The underside of a small steering servo needs a lid that also carries its circuit board. It meets the body at z 4.2 above the servo's floor, 8.2 x 20 mm outside (y -4.6 to 15.4 from the output axis), and is located by 1.25 mm blind holes at (-3.05, 8.2) and (3.05, 14.35). Four 1 mm screws, with heads 1.6 mm across and 0.4 high, enter from below at (±2.9, -3.4), (3.05, 8.2) and (-3.05, 14.35) and must not stand out. The board is 6.5 mm wide, lies at z 3.1 from y -3.75 to 8.3, and is pressed down at its sides at y -2 and 5.2; its four corners are cut away to a radius of 1.1 mm round the three screws and the locating hole that stand there. A 6 mm motor at y 11.4 reaches down to z 1.6, and its two solder tags, at x ±1.2, to z 1; a flat lead, 2.25 x 0.75 mm, leaves at the middle of the -y end. Dry indoor use; 200,000 a year.

A shallow tray in PA6, injection moulded, does all of this in one piece. Walls and floor are 0.7 mm thick, and the motor's lowest point at z 1 clears the floor.

Four ledges at z 3.1 stand right under the places where the board is pressed down, and each catches 0.45 mm of its edge. Two pegs of 1.15 mm enter the body's holes; the bosses under them are cored from below, to 0.8 mm short of the pegs.

The screw heads sink into recesses 0.5 mm deep. The front two are round. At the rear, the screws stand so near the side that a round recess would leave only about 0.1 mm of wall, so those two are open to the side.

The lead leaves through a notch 3.1 mm wide and 1.35 high. It is open downward, so the mould needs no slide.

The part in build123d (millimetres):

```python
"""Bottom cover."""

from build123d import *

WIDTH = 8.2
FRONT, BACK = -4.6, 15.4
CORNER_R = 0.7
LOWER_SEAM = 4.2
WALL = 0.7
GEAR_WALL = 0.6  # over the recesses for the screw heads
DRAFT = 0.5
BOTTOM_DRAFT = 1
EDGE_R = 0.15
ROOM_R = 0.2  # in the upright corners inside
LEAD_IN = 0.15  # at the tips of the pegs
NOTCH_WIDTH, NOTCH_H = 3.1, 1.35
NOTCH_DEPTH = 2.45
RECESS_R, RECESS_DEPTH = 1.2, 0.5
COUNTERBORE_D, RECESS_WALL = 1.75, 0.45
PEG_CORE_D, PEG_CORE_DEPTH = 1, 3.4
FRONT_SCREWS = [(side * 2.9, -3.4, side, -1) for side in (-1, 1)]
REAR_SCREWS = [(3.05, 8.2, 1, 0), (-3.05, 14.35, -1, 1)]
SCREWS = FRONT_SCREWS + REAR_SCREWS
PEGS = [(-x, y, -dx, dy) for x, y, dx, dy in REAR_SCREWS]
CORED_D = 1.25
BOTTOM_BOSS_R = 0.95
PEG_D, PEG_H = 1.15, 0.9
RIB_YS, RIB_WIDTH, RIB_X = (-2, 5.2), 1.2, 2.8  # the ledges that carry the board
BOARD_Z = 3.1


def case_outline(inset=0.0):
    """The case seen from above, drawn in by inset."""
    with BuildSketch(mode=Mode.PRIVATE) as outline:
        with Locations((0, (FRONT + BACK) / 2)):
            RectangleRounded(WIDTH - 2 * inset, BACK - FRONT - 2 * inset, max(CORNER_R - inset, 0.3))
    return outline.sketch


def wall_bosses(places, radius):
    """Round bosses, each run out through the walls beside it."""
    run = 3
    with BuildSketch(mode=Mode.PRIVATE) as bosses:
        for x, y, dx, dy in places:
            with Locations((x + dx * run / 2, y + dy * run / 2)):
                if dy:
                    RectangleRounded(2 * radius + run, 2 * radius + run, radius)
                else:
                    SlotCenterToCenter(run, 2 * radius)
    return bosses.sketch


def drafted(outline, start, end, angle=DRAFT):
    """The outline at the height start, extruded to end with draft: it narrows as it goes."""
    root = Plane(origin=(0, 0, start), z_dir=(0, 0, end - start))
    prisms = [Solid.extrude(Pos(Z=start) * face, (0, 0, end - start)) for face in outline.faces()]
    return [prism.draft(prism.faces().filter_by(Axis.Z, reverse=True), root, angle) for prism in prisms]


def discs(places, diameter):
    with BuildSketch(mode=Mode.PRIVATE) as outline:
        with Locations(*[place[:2] for place in places]):
            Circle(diameter / 2)
    return outline.sketch


def sharp_corners(outline):
    """The corners at which two straight edges of the outline meet."""
    lines = outline.edges().filter_by(GeomType.LINE)
    return [corner for corner in outline.vertices() if sum(line.distance_to(corner) < 1e-6 for line in lines) == 2]


def board_ribs():
    with BuildSketch(mode=Mode.PRIVATE) as outline:
        with Locations(*[(side * (RIB_X + WALL), y) for side in (-1, 1) for y in RIB_YS]):
            Rectangle(2 * WALL, RIB_WIDTH)
    return outline.sketch


def lead_notch():
    with BuildSketch(mode=Mode.PRIVATE) as notch:
        with Locations((0, FRONT)):
            Rectangle(NOTCH_WIDTH, 2 * NOTCH_DEPTH)
    return drafted(notch.sketch, 0, NOTCH_H, 3 * BOTTOM_DRAFT)


with BuildPart() as cover:
    add(drafted(case_outline(), LOWER_SEAM, 0, BOTTOM_DRAFT))
    fillet(cover.edges().group_by(Axis.Z)[0], EDGE_R)

    # Room for the board, then between its ledges, then between the steps over the screw heads
    with BuildSketch(mode=Mode.PRIVATE) as room:
        add(case_outline(WALL))
        add(wall_bosses(SCREWS + PEGS, BOTTOM_BOSS_R), mode=Mode.SUBTRACT)
        fillet(sharp_corners(room.sketch_local), ROOM_R)
    add(drafted(room.sketch, LOWER_SEAM, BOARD_Z, BOTTOM_DRAFT), mode=Mode.SUBTRACT)
    with BuildSketch(mode=Mode.PRIVATE) as under_board:
        add(room.sketch)
        add(board_ribs(), mode=Mode.SUBTRACT)
    add(drafted(under_board.sketch, LOWER_SEAM, RECESS_DEPTH + GEAR_WALL, BOTTOM_DRAFT), mode=Mode.SUBTRACT)
    with BuildSketch(mode=Mode.PRIVATE) as floor:
        add(under_board.sketch)
        add(wall_bosses(FRONT_SCREWS, COUNTERBORE_D / 2 + RECESS_WALL), mode=Mode.SUBTRACT)
        add(wall_bosses(REAR_SCREWS, RECESS_R + RECESS_WALL), mode=Mode.SUBTRACT)
    add(drafted(floor.sketch, LOWER_SEAM, WALL, BOTTOM_DRAFT), mode=Mode.SUBTRACT)

    # Pegs, on bosses cored from below
    add(drafted(discs(PEGS, PEG_D), LOWER_SEAM, LOWER_SEAM + PEG_H, BOTTOM_DRAFT))
    chamfer(cover.edges().group_by(Axis.Z)[-1], LEAD_IN)
    add(drafted(discs(PEGS, PEG_CORE_D), 0, PEG_CORE_DEPTH, BOTTOM_DRAFT), mode=Mode.SUBTRACT)

    # Recesses for the screw heads; the rear two are open to the side
    add(drafted(wall_bosses(REAR_SCREWS, RECESS_R), 0, RECESS_DEPTH, BOTTOM_DRAFT), mode=Mode.SUBTRACT)
    add(drafted(discs(FRONT_SCREWS, COUNTERBORE_D), 0, RECESS_DEPTH, BOTTOM_DRAFT), mode=Mode.SUBTRACT)
    add(drafted(discs(SCREWS, CORED_D), LOWER_SEAM, RECESS_DEPTH, BOTTOM_DRAFT), mode=Mode.SUBTRACT)

    # Notch for the lead
    add(lead_notch(), mode=Mode.SUBTRACT)

result = cover.part
```
